Each digit of a robot hand swings on a pivot, and this block carries it, along with the front ends of two servos. 800 a year.

Datum: the pivot's axis on the seat face; x out of the seat, y across, z toward the fingertip.

- Pivot: two flanged bushes, Ø8 with 3 mm bodies and Ø12 × 1 flanges, one from each face, the flanges' inner sides 8 mm apart.
- Servos: lugs rest at x 8, with 2 × 7 screws at y ±6.1, z −12.8. Their cases begin at z −15.45 and warm up.
- Seat: 2.5 × 8 screws come up 5 mm at y ±5.5, z −7.2; a Ø2.7 hole, 2.4 deep, at z −10.5 locates the block. A recess, 2.3 deep, takes the lower bush's flange.
- The finger's back leaves a radius of 7.2 round the axis on the tip side, and less when bent back.

Worst load: the rods pull the pivot toward −z with 120 N, at x 23.3.

The pull acts high above two short bushes. The middles of their bodies are 5 mm apart, so the upper one takes 120 × (23.3 − 1.5) / 5 = 520 N. Lead-ins of 0.3 mm on the bush and in the bore leave 8 × 2.4 mm of plastic for that: 27 MPa, which PETG bears for a stall. PETG also stands the servos' warmth better than PLA.

The block is a plate 8 mm thick and 20 wide, printed with its seat and peg up and the bore upright, so the rings of plastic round the bushes lie in the layers. The bore is drilled and reamed to 7.95 mm for a press fit, because a printed bore is too uneven for that. Both mouths have a 0.3 mm lead-in.

On the finger's side it ends in an R6 nose, no wider than the bush's flange, to stay clear of the finger. It stops 0.25 mm short of the servo cases. A printed peg, Ø2.5 × 2, locates it; the screws cut their own threads in 2.0 and 1.6 mm holes.

The part in CadQuery (millimetres):

```python
"""Front frame."""

import math
import cadquery as cq

PILOT_D = 2.0
SERVO_PILOT_D = 1.6
LEAD_IN = 0.3
PEG_D = 2.5
PEG_H = 2
SERVO_L = 23.2
SERVO_AXIS_FROM_END = 5.9
LUG_PITCH = 28.5
SERVO_MID = SERVO_AXIS_FROM_END - SERVO_L / 2
FRAME_T, FRAME_W, NOSE_R, SHOULDER_Z = 8, 20, 6, -7
SERVO_Y, SERVO_Z, SERVO_GAP = 6.1, -32.75, 0.25
SERVO_FRONT_Z = SERVO_Z - SERVO_AXIS_FROM_END + SERVO_L
FRONT_LUG_Z = SERVO_Z - SERVO_MID + LUG_PITCH / 2
FRONT_MOUNTS = [(-5.5, -7.2), (5.5, -7.2)]
FRONT_PEG = (0, -10.5)
BUSH_SEAT_D = 7.95
SIDES = (-1, 1)


def polar(r, angle):
    """y, z of a point at that angle from z toward y."""
    return r * math.sin(math.radians(angle)), r * math.cos(math.radians(angle))


def rounds(points, d, amount):
    """Round bars from the YZ plane along its normal."""
    return cq.Workplane("YZ").pushPoints(points).circle(d / 2).extrude(amount)


def pegs(points):
    """Locating pegs that stand on the YZ plane, against its normal."""
    return (
        cq.Workplane("YZ")
        .pushPoints(points)
        .circle(PEG_D / 2)
        .extrude(-PEG_H)
        .faces("<X")
        .chamfer(LEAD_IN + 0.1)
    )


rear = SERVO_FRONT_Z + SERVO_GAP
frame = (
    cq.Workplane("YZ")
    .moveTo(*polar(NOSE_R, -62))
    .threePointArc((0, NOSE_R), polar(NOSE_R, 62))
    .lineTo(FRAME_W / 2, SHOULDER_Z)
    .lineTo(FRAME_W / 2, rear)
    .lineTo(-FRAME_W / 2, rear)
    .lineTo(-FRAME_W / 2, SHOULDER_Z)
    .close()
    .moveTo(0, 0)
    .circle(BUSH_SEAT_D / 2)
    .extrude(FRAME_T)
    .edges("%CIRCLE")
    .filter(lambda e: e.radius() < NOSE_R - 1)
    .chamfer(LEAD_IN)
    .cut(rounds(FRONT_MOUNTS, PILOT_D, FRAME_T))
    .cut(rounds([(s * SERVO_Y, FRONT_LUG_Z) for s in SIDES], SERVO_PILOT_D, FRAME_T))
    .union(pegs([FRONT_PEG]))
)

result = frame
```
